- Keeps a toothed rubber track from walking off the open side of its cast wheel. It must come off when the track is changed.
- Needed: 2,400 a year.
- Datum: the wheel's recessed seat, measured outward.
- Wheel: four M5 threads on a 62 mm circle in the seat. The recess is 81 mm across at the bottom and 91 mm at the top; the wheel's outer face lies at 7 mm.
- Track: pitch radius 56.6 mm, teeth inside it. Between lugs its back lies 7 mm outside the pitch line, and stair noses may press in there. Its edge runs 1.6 mm inside the wheel's outer face.
- A 28 mm shaft nut stands through the middle and needs a socket.
- Load: the track's edge rubs and pushes outward now and then; no drive torque.
- Wet grit.

At 2,400 a year a press tool is worth having: a laser-cut disc of 1.5 mm DC01 is dished, pierced and trimmed in it, then zinc-plated.

The screws sit 7 mm below the wheel's outer face, where their heads are out of the way, so the plate is dished by the same 7 mm and its rim lies flat on that face. The dish also stiffens the thin sheet against the track's push.

The outside diameter is 116 mm. That radius of 58 covers the teeth and passes the pitch line by 1.4 mm, yet stays more than 5 mm below the track's back between lugs, so a stair nose doesn't touch it. The 44 mm bore leaves 8 mm all round the nut for a socket. Four 5.5 mm holes take the screws.

CAD program (CadQuery, mm):

```python
"""Wheel flange."""

import math
import cadquery as cq

DISH, FLANGE_D, FLANGE_BORE, FLANGE_T, FLANGE_PCD = 7, 116, 44, 1.5, 62
CLEARANCE = {3: 3.4, 4: 4.5, 5: 5.5, 6: 6.6, 8: 9, 10: 11, 12: 13}


def polar(centre, radius, angle):
    return (centre[0] + radius * math.cos(math.radians(angle)), centre[1] + radius * math.sin(math.radians(angle)))


def flange_section(inside, outside):
    """The section of the dished sheet, its two bends rounded about a common centre each."""
    inner, outer = 3, 3 + FLANGE_T
    slope = math.degrees(math.atan2(DISH, 44 - 38.5))
    half = math.tan(math.radians(slope / 2))
    low = (38.5 - outer * half, outer)
    high = (44 + inner * half, DISH - inner)
    return (
        cq.Workplane("XZ")
        .moveTo(inside, 0)
        .lineTo(low[0], 0)
        .tangentArcPoint(polar(low, outer, slope - 90), relative=False)
        .lineTo(*polar(high, inner, slope + 90))
        .tangentArcPoint((high[0], DISH), relative=False)
        .lineTo(outside, DISH)
        .lineTo(outside, DISH + FLANGE_T)
        .lineTo(high[0], DISH + FLANGE_T)
        .tangentArcPoint(polar(high, outer, slope + 90), relative=False)
        .lineTo(*polar(low, inner, slope - 90))
        .tangentArcPoint((low[0], FLANGE_T), relative=False)
        .lineTo(inside, FLANGE_T)
        .close()
    )


flange = flange_section(FLANGE_BORE / 2, FLANGE_D / 2).revolve(360, (0, 0, 0), (0, 1, 0))
holes = (
    cq.Workplane("XY", origin=(0, 0, -1))
    .polarArray(FLANGE_PCD / 2, 0, 360, 4)
    .circle(CLEARANCE[5] / 2)
    .extrude(DISH + FLANGE_T + 2)
)

result = flange.cut(holes)
```
